This is the dry pressure body of an underwater gearmotor that works 400 m down in the sea, at 40 bar, and often gets scraped. Measured from its front end face, a 45.6 mm adapter reaches 60.5 mm in, and a 42 mm motor that sheds 35 W follows up to 160.5 mm; both enter from the front. Each end, 171 mm apart, takes a 60 mm cap with a 45.85 mm spigot, 9 mm long, that carries two O-rings of 1.5 mm cord in 43.6 mm grooves. Four M4 screws on a 53 mm circle reach 6.7 mm in at each end, and a 3 mm dowel midway between two of them goes 3.5 mm in. Customers grip the body in 52 mm split clamps, and it must pass a 70 mm tunnel. We need 300 a year.

Aluminium carries the motor's heat to the water and is light. The body is turned from thick tube, then hard anodised against the sea.

The 52 mm waist suits the clamps. The ends are bored 46 mm, which leaves 1.2 mm for the 1.5 mm O-rings, a 20% squeeze before coating. Ramps of 20° lead the rings in. Over the longer front bore the wall is 3 mm, and the stress is 2 × 4.0 × 26² / (26² − 23²) = 37 MPa, against about 240 MPa.

Round the motor the bore closes to 42.5 mm. Through that 0.25 mm of air, 35 W drops about 27 K. Cones at 45° guide the motor in.

The flanges are 60 mm across and 12.5 mm long. Below the lead-in ramps, that leaves 1.5 mm of metal on either side of each M4 thread, and the holes stay blind: 8 mm tapped, 9.5 mm drilled.

CAD program (CadQuery, mm):

```python
"""Housing."""

import math
import cadquery as cq

BODY_L = 182
FLANGE_D = 60
FLANGE_L = 12.5
WAIST_D = 52  # takes a split clamp
WAIST_R = 1
CAP_T = 5.5
HOUSING_L = BODY_L - 2 * CAP_T
EDGE = 0.3  # broken edges
SEAM = 0.2  # the edges where cap and flange meet
PORT_D = 11.11  # 7/16-20 UNF, the stem of micro circular subsea connectors
PITCH = {3: 0.5, 4: 0.7, 5: 0.8, PORT_D: 1.27}
MOUTH = 0.3  # a tapped hole's countersink, over its thread
POINT = 118  # drill points
SCREWS = 4
RIM_M = 4
RIM_PCD = 53
RIM_TAP, RIM_DRILL = 8, 9.5
DOWEL_D = 3
DOWEL_IN, DOWEL_PRESS = 3.5, 0.02  # each is also shut in by the piece over it
DOWEL_CORE_D, DOWEL_DRILL = 2.8, 4.2
DOWEL_TURN = 45  # midway between two screws
SEAL_BORE_D = 46  # H8
MOTOR_BORE_D = 42.5  # close round the motor, to take its heat
FRONT_BORE_L, REAR_BORE_L = 62, 12
RAMP_L, RAMP_ANGLE = 1.5, 20  # lead-in for O-rings
RAMP_H = RAMP_L * math.tan(math.radians(RAMP_ANGLE))


def polar(r, angle):
    return r * math.cos(math.radians(angle)), r * math.sin(math.radians(angle))


def circle_of(pcd, count=SCREWS, start=0):
    return [polar(pcd / 2, start + 360 * k / count) for k in range(count)]


def point_length(d):
    return d / 2 / math.tan(math.radians(POINT / 2))


def turned(*corners):
    """A turned shape, from (diameter, z) corners."""
    return cq.Workplane("XZ").polyline([(d / 2, z) for d, z in corners]).close().revolve(360, (0, 0, 0), (0, 1, 0))


def rims(body, *places):
    """The round edges about the axis at each (diameter, z)."""
    return body.edges("%CIRCLE").filter(
        lambda e: any(abs(2 * e.radius() - d) < 1e-4 and (e.Center() - cq.Vector(0, 0, z)).Length < 1e-4 for d, z in places)
    )


def blind_hole(d, deep, core, drilled, mouth=2 * EDGE):
    """A countersunk hole along +Z, tapped or reamed to d, with the drill's point under it."""
    step = [(d, deep), (core, deep)] if core < d else []
    return turned((0, -1), (d + mouth + 2, -1), (d, mouth / 2), *step, (core, drilled), (0, drilled + point_length(core)))


def tapped_hole(m, deep, drilled):
    return blind_hole(m, deep, m - PITCH[m], drilled, MOUTH)


def dowel_hole():
    return blind_hole(DOWEL_D - DOWEL_PRESS, DOWEL_IN, DOWEL_CORE_D, DOWEL_DRILL)


far = HOUSING_L - FLANGE_L
mouth = SEAL_BORE_D + 2 * RAMP_H
step = (SEAL_BORE_D - MOTOR_BORE_D) / 2  # 45 degree cones lead the motor into its bore

housing = turned(
    (0, 0), (FLANGE_D, 0), (FLANGE_D, FLANGE_L), (WAIST_D, FLANGE_L),
    (WAIST_D, far), (FLANGE_D, far), (FLANGE_D, HOUSING_L), (0, HOUSING_L))
housing = rims(housing, (WAIST_D, FLANGE_L), (WAIST_D, far)).fillet(WAIST_R)
housing = rims(housing, (FLANGE_D, FLANGE_L), (FLANGE_D, far)).chamfer(EDGE)
housing = rims(housing, (FLANGE_D, 0), (FLANGE_D, HOUSING_L)).chamfer(SEAM)

bore = turned(
    (0, 0), (mouth, 0), (SEAL_BORE_D, RAMP_L), (SEAL_BORE_D, FRONT_BORE_L), (MOTOR_BORE_D, FRONT_BORE_L + step),
    (MOTOR_BORE_D, HOUSING_L - REAR_BORE_L - step), (SEAL_BORE_D, HOUSING_L - REAR_BORE_L), (SEAL_BORE_D, HOUSING_L - RAMP_L), (mouth, HOUSING_L), (0, HOUSING_L))
housing = housing.cut(bore)

holes = [tapped_hole(RIM_M, RIM_TAP, RIM_DRILL).translate((x, y, 0)) for x, y in circle_of(RIM_PCD)]
holes.append(dowel_hole().translate((*polar(RIM_PCD / 2, DOWEL_TURN), 0)))
for hole in holes:
    # the same hole in each end, turned over about X
    housing = housing.cut(hole).cut(hole.rotate((0, 0, HOUSING_L / 2), (1, 0, HOUSING_L / 2), 180))

result = housing
```
